Holder for a proximity switch on an air gripper, one at each end of the body; 1,000 a year.

The switch has a smooth barrel, 8 mm in diameter. It stands upright, is pushed up against a stop in the body and must then stay there through a million jaw strokes, yet be changed with one hexagon key.

The body offers an inside corner: an upright face and, above it, an overhang. Measured from that corner in mm:
- Switch axis: 6 out from the face.
- Two M3 threads in the face: 7.5 to one side of the switch axis, 4 and 11 below the overhang. They are 7 deep.
- At both ends of the body the threads lie towards the back, so left and right are mirrored.
- Free room: 28 outward, 50 wide, 40 down.

All screws must be reachable from outside, along the gripper.

A smooth barrel has to be held by friction, so the part is a split block. It is milled from 7075-T6, reamed to 8 mm, slit last and anodised.

The block is 12 thick, which puts the bore's axis 6 from the face with 2 of wall on each side. It is 15 high, so the two M3 fixing screws sit evenly about its middle. Turned over, it fits the other end of the body, and one part serves both.

A 2 mm slit runs from the bore to the side away from the fixing screws. An M3 screw across it, 7.5 from the axis, draws the outer arm in. Its thread is in the arm next to the body, and all three heads are sunk 3 into the outer face, so one key reaches everything from outside.

The block is 23 wide, with the four edges that run along the gripper bevelled by 1.5.

The model, in build123d:

```python
"""Sensor clamp. Its origin is on the switch's axis. Turned over, it fits the other end."""

from math import radians, tan
from build123d import *

EDGE = 0.3  # broken edges and hole mouths
DRILL_POINT = 118
CLEAR = {2: 2.4, 3: 3.4, 5: 5.5, 6: 6.6}  # clearance holes by thread
CLAMP_T, CLAMP_H, CLAMP_BEVEL, SLIT = 12, 15, 1.5, 2
CLAMP_W = 23
SENSOR_D = 8
PINCH_Y, CLAMP_SCREW_Y, CLAMP_SCREW_Z = -7.5, 7.5, 3.5
M3_CBORE, M3_CBORE_DEPTH = 6, 3


def hole(*steps, mouth=0, point=False):
    """A hole that runs down from z = 0 in (diameter, depth) steps, with a chamfered mouth and a drill's point."""
    outline, top = [(0, 0), (steps[0][0] / 2 + mouth, 0)], mouth
    for d, depth in steps:
        outline += [(d / 2, -top), (d / 2, -depth)]
        top = depth
    outline.append((0, -top - point * steps[-1][0] / 2 / tan(radians(DRILL_POINT / 2))))
    with BuildPart(mode=Mode.PRIVATE) as tool:
        with BuildSketch(Plane.XZ) as section:
            Polygon(*dict.fromkeys(outline), align=None)
        revolve(section.sketch, Axis.Z)
    return tool.part


def drill(tool, way, places):
    """Cuts a hole of that form at each place, along way."""
    with Locations(*(Plane(place, z_dir=-Vector(way)) for place in places)):
        add(tool, mode=Mode.SUBTRACT)


with BuildPart() as clamp:
    Box(CLAMP_T, CLAMP_W, CLAMP_H)
    chamfer(clamp.edges().filter_by(Axis.X), CLAMP_BEVEL)
    with BuildSketch():
        with GridLocations(CLAMP_T, CLAMP_W, 2, 2):
            RegularPolygon(EDGE, 4)
    extrude(amount=CLAMP_H / 2, both=True, mode=Mode.SUBTRACT)
    Hole(SENSOR_D / 2)
    chamfer(clamp.edges().filter_by(GeomType.CIRCLE), EDGE)
    Box(SLIT, CLAMP_W / 2, CLAMP_H, align=(Align.CENTER, Align.MAX, Align.CENTER), mode=Mode.SUBTRACT)
    face = CLAMP_T / 2
    drill(hole((M3_CBORE, M3_CBORE_DEPTH), (CLEAR[3], CLAMP_T)), (-1, 0, 0), [(face, CLAMP_SCREW_Y, z) for z in (CLAMP_SCREW_Z, -CLAMP_SCREW_Z)])
    drill(hole((M3_CBORE, M3_CBORE_DEPTH), (CLEAR[3], face), (3, CLAMP_T)), (-1, 0, 0), [(face, PINCH_Y, 0)])

result = clamp.part
```
